At the foot of a printer's sloping rail, two toothed belts turn from running down the slope to running inboard across the machine. Measure from the centreline of the rail, a 20 mm slotted profile. The belts turn on two idlers with 18 mm flanges, 9 mm wide, on M5 axles square to the slope: one 26.3 mm inboard with its belt 6 mm below the centreline, the other 46.3 mm inboard and 6.7 mm further up the slope, with its belt 6 mm above. A spacer on each axle, 8 mm in diameter and 12 mm long, keeps the idler at its height. Each belt run pulls with up to 42 N. The piece must slide along the rail to take up slack, then lock. It also needs an adjustable stop for a 5 mm thick carriage plate that comes down the slope 14.5 mm inboard, 4 mm above the centreline, with about 42 N. Indoor use, 100 a year.

Pockets in three directions at 100 a year suit a PETG print, built on end so that the idlers' room opens upward.

The block saddles the rail with 0.15 mm of play each side. Two M5 screws into slot nuts lock it, and two M3 set screws in the outer wall press into the rail's side slot.

Each axle is supported above and below its idler, in a room 21.2 mm high. Two runs at 42 N make 59 N on an axle. If the thinner wall, 1.9 mm, took it all, the pressure would be 59 / (1.9 x 5) = 6 MPa, low for PETG.

The stop is an M4 screw along the slope, in a 4.5 mm hole. Its lock nut sits in a side pocket that the rail closes, with 5 mm of plastic behind it to take the push. Beside this pocket the idlers' room is cut only below the centreline, where the outer idler needs it, so the nut keeps its floor.

The model, in build123d:

```python
"""Far idler block.

x runs down the slope from the outer idler's axle, y outboard from the machine's middle, z square to the slope, outward.
The rail's centreline lies at y = 175, z = 0.
"""

import math
from build123d import *

M4_CLEAR = 4.5
M5_CLEAR = 5.5
M5_HEAD_BORE = 10
M4_NUT_FLATS = 7.2
M5_NUT_FLATS = 8.2
M4_NUT_ROOM = 5.2
INSERT_D = 4
GRIP = 3  # plastic under the heads of the M5 screws into the slot nuts
PROFILE = 20
HALF = PROFILE / 2
CROSS_LENGTH = 330
RAIL_INNER = CROSS_LENGTH / 2
RAIL_Y = RAIL_INNER + HALF
GT2_PITCH = 2
GT2_T = 1.4
GT2_CORD = 0.254
GANTRY_TEETH = 30
IDLER_TEETH = 20
IDLER_FLANGE = 18
IDLER_WIDTH = 9
BELT_PLANE = 6


def tip_radius(teeth):
    return teeth * GT2_PITCH / 2 / math.pi - GT2_CORD


WHEEL_BEARING, SHIM_T = (5, 16, 5), 1  # 625
WHEEL_STACK = 2 * WHEEL_BEARING[2] + SHIM_T
SPACER_BORE = 5.1
SPACER_LENGTH = 6
WHEEL_OFFSET = SPACER_LENGTH + WHEEL_STACK / 2
SIDE_PLATE_T = 5
SETTING_SHIM_T = 0.5  # chosen from 0 to 1, so that the gantry's wheels meet both rails
SIDE_PLATE_V = RAIL_Y - WHEEL_OFFSET - SETTING_SHIM_T - SIDE_PLATE_T
GANTRY_MOTOR_V = 145.5
PULLEY_R, IDLER_R = tip_radius(GANTRY_TEETH) + GT2_T / 2, tip_radius(IDLER_TEETH) + GT2_T / 2
INNER_RUN, OUTER_RUN = GANTRY_MOTOR_V - PULLEY_R, GANTRY_MOTOR_V + PULLEY_R
INNER_IDLER_V, OUTER_IDLER_V = INNER_RUN - IDLER_R, OUTER_RUN - IDLER_R
IDLER_STACK = BELT_PLANE + IDLER_WIDTH / 2
IDLER_ROOM = IDLER_STACK + 0.1
BLOCK_LENGTH = 25
BLOCK_TOP = 20.5
BLOCK_BOTTOM = -17
BLOCK_R = 5
BLOCK_CHAMFER = 2
INNER_AXLE, BLOCK_SET_SCREW = -6.7, 6.3
BLOCK_V, BLOCK_PLAY, BLOCK_SCREW, AXLE_SEAT, AXLE_HEAD_BORE = (118, RAIL_Y + 15), 0.15, 5.5, 15, 9
STOP_V = SIDE_PLATE_V + SIDE_PLATE_T / 2
STOP_W = 4
STOP_WALL = 5
STOP_RIB = (154, 1.2)
DOWN = (Align.CENTER, Align.CENTER, Align.MAX)
X, Y, Z = Vector(1, 0, 0), Vector(0, 1, 0), Vector(0, 0, 1)


def at(origin, z=Z, x=None):
    """A place whose z axis, and x axis if it matters, point as given."""
    return Location(Plane(origin, x_dir=x, z_dir=z))


def block(xs, ys, zs, mode=Mode.ADD):
    """A box between the given limits."""
    with Locations((sum(xs) / 2, sum(ys) / 2, sum(zs) / 2)):
        Box(abs(xs[1] - xs[0]), abs(ys[1] - ys[0]), abs(zs[1] - zs[0]), mode=mode)


def blind(d, depth):
    """A hole that only goes down from the current locations."""
    Cylinder(d / 2, depth, align=DOWN, mode=Mode.SUBTRACT)


def nut_slot(flats, reach):
    """A hexagon's seat that is open along +x as far as reach."""
    with BuildSketch() as slot:
        RegularPolygon(flats / 2, 6, major_radius=False)
        Rectangle(reach, flats, align=(Align.MIN, Align.CENTER))
    return slot.sketch


def block_axles(side):
    return [(INNER_AXLE, side * INNER_IDLER_V), (0, side * OUTER_IDLER_V)]


BLOCK_NUT_W = BLOCK_BOTTOM + 4.5
STOP_NUT_U = BLOCK_LENGTH / 2 - STOP_WALL
side = 1

half, wall = BLOCK_LENGTH / 2, RAIL_INNER - BLOCK_PLAY
with BuildPart() as part:
    for outer, bottom in ((BLOCK_V[1], -HALF), (wall, BLOCK_BOTTOM)):
        with BuildPart() as tier:
            block((-half, half), (side * BLOCK_V[0], side * outer), (bottom, BLOCK_TOP))
            fillet(tier.edges().filter_by(Axis.Z), BLOCK_R)
            chamfer(tier.edges().group_by(Axis.Z)[0] + tier.edges().group_by(Axis.Z)[-1], BLOCK_CHAMFER)
    block((-half, half), (side * wall, side * (RAIL_Y + HALF + BLOCK_PLAY)), (-HALF, HALF), Mode.SUBTRACT)
    block((-half, half - 2.5), (side * BLOCK_V[0], side * STOP_RIB[0]), (-IDLER_ROOM, IDLER_ROOM), Mode.SUBTRACT)
    block((-half, half - 2.5), (side * STOP_RIB[0], side * (OUTER_IDLER_V + IDLER_FLANGE / 2 + 1)), (-side * STOP_RIB[1], -side * IDLER_ROOM), Mode.SUBTRACT)
    with Locations(at((0, side * STOP_V, side * STOP_W), X)):
        Hole(M4_CLEAR / 2)
    with BuildSketch(Plane((STOP_NUT_U, side * STOP_V, side * STOP_W), x_dir=side * Y, z_dir=-X)):  # the rail shuts the nut in
        add(nut_slot(M4_NUT_FLATS, wall - STOP_V))
    extrude(amount=M4_NUT_ROOM, mode=Mode.SUBTRACT)
    block((-half, half), (side * BLOCK_V[0], side * (BLOCK_V[0] + BLOCK_R)), (-IDLER_ROOM, IDLER_ROOM), Mode.SUBTRACT)
    with Locations(*[(u, v, BLOCK_TOP) for u, v in block_axles(side)]):
        CounterBoreHole(SPACER_BORE / 2 + 0.05, AXLE_HEAD_BORE / 2, BLOCK_TOP - AXLE_SEAT)
    with BuildSketch(Plane.XY.offset(BLOCK_BOTTOM)):
        with Locations(*block_axles(side)):
            RegularPolygon(M5_NUT_FLATS / 2, 6, major_radius=False, rotation=90)
    extrude(amount=BLOCK_NUT_W - BLOCK_BOTTOM, mode=Mode.SUBTRACT)
    with Locations(*[(u, side * RAIL_Y, BLOCK_TOP) for u in (-BLOCK_SCREW, BLOCK_SCREW)]):
        CounterBoreHole(M5_CLEAR / 2, M5_HEAD_BORE / 2, BLOCK_TOP - HALF - GRIP)
    with Locations(*[at((u, side * BLOCK_V[1], 0), side * Y) for u in (-BLOCK_SET_SCREW, BLOCK_SET_SCREW)]):
        blind(INSERT_D, BLOCK_V[1] - RAIL_Y)

result = part.part
```
